Four cables, each 12 mm across, run down inside the cabinet's back, on the plate we need from you. Measure from the cabinet's centre line and floor: y right, seen from the front, z up.

Six M8 studs carry it at y ±325, z 631.5, 1,206.5 and 1,781.5. Spacers keep it 12 mm off the back; the studs reach 13 mm beyond them, and their nuts are 8 high. Saddles 22 high hold the cables at y 381, z 1,355, 1,500 and 1,828, on 6 mm rivets; their ties reach out to y 398.

The plate goes in together with the back and must pass between wall flanges at y ±422 with 10 mm to spare. A wire trunk crosses just above z 1,990. The cables weigh under 3 kg. A hoist sets the plate on its studs by two hooks. Indoors, 150 a year.

The cables run 56 mm outside the studs, yet the plate has to pass an 844 mm opening. At 820 wide it clears each flange by 12 mm, and the cable ties stay 9 mm inside its folded edge. It is 1,270 high and centred on the studs, which puts its top edge at 1,841.5, just above the top saddle's end at 1,839.

It is 3 mm S235, laser-cut, with two bends and a powder coat. The long edges fold 30 mm forward, since there are only 12 mm behind. They stiffen the strips that stand 85 mm beyond the studs, one of which carries the cables. Plate and nut take 11 of the studs' 13 mm.

The stud holes are 9 mm, so six M8 studs can be a little out of place. Two 20 mm holes, 200 apart and 30 below the top edge, take the hoist's hooks.

The part in FreeCAD (millimetres):

```python
"""Back plate. Stands off the back on studs and carries the field cables; its edges fold forward. y is the height above the floor."""

import FreeCAD as App
import Part
from FreeCAD import Vector

HEIGHT = 2413
SHEET, BEND = 3, 3
SADDLE_HOLE = 6.2
BACK_PLATE = (820, 1270)
BACK_PLATE_EDGE = 30
PLATE_STUD_GRID = (650, 575)
PLATE_LIFTING, PLATE_LIFTING_HOLE = 200, 20  # two holes for hooks under its top edge
PLATE_STUDS = [(hand * PLATE_STUD_GRID[0] / 2, HEIGHT / 2 + k * PLATE_STUD_GRID[1]) for hand in (-1, 1) for k in (-1, 0, 1)]
FIELD_Y, FIELD_SADDLES = 381, (1828, 1500, 1355)
CLEAR = {3: 3.4, 4: 4.5, 5: 5.5, 6: 6.6, 8: 9, 12: 13.5}


def pair(centres, spacing):
    """Two places side by side about each centre."""
    return [(u + side * spacing / 2, v) for u, v in centres for side in (-1, 1)]


def block(width, length, bottom, top, radius):
    """Box about the middle of the plate, its two long bottom edges rounded."""
    box = Part.makeBox(width, length, top - bottom, Vector(-width / 2, (HEIGHT - length) / 2, bottom))
    long_edges = [e for e in box.Edges
                  if abs(e.CenterOfMass.z - bottom) < 1e-6 and abs(e.CenterOfMass.x) > width / 4]
    return box.makeFillet(radius, long_edges)


def holes(places, diameter):
    """Drills through the sheet."""
    return [Part.makeCylinder(diameter / 2, SHEET + 2, Vector(x, y, -1)) for x, y in places]


pan = block(BACK_PLATE[0], BACK_PLATE[1], 0, BACK_PLATE_EDGE, BEND + SHEET)
pan = pan.cut(block(BACK_PLATE[0] - 2 * SHEET, BACK_PLATE[1] + 2, SHEET, BACK_PLATE_EDGE + 1, BEND))

drills = holes(PLATE_STUDS, CLEAR[8])
drills += holes([(FIELD_Y, z) for z in FIELD_SADDLES], SADDLE_HOLE)
drills += holes(pair([(0, (HEIGHT + BACK_PLATE[1]) / 2 - 1.5 * PLATE_LIFTING_HOLE)], PLATE_LIFTING), PLATE_LIFTING_HOLE)

result = pan.cut(drills)
Part.show(result)
```
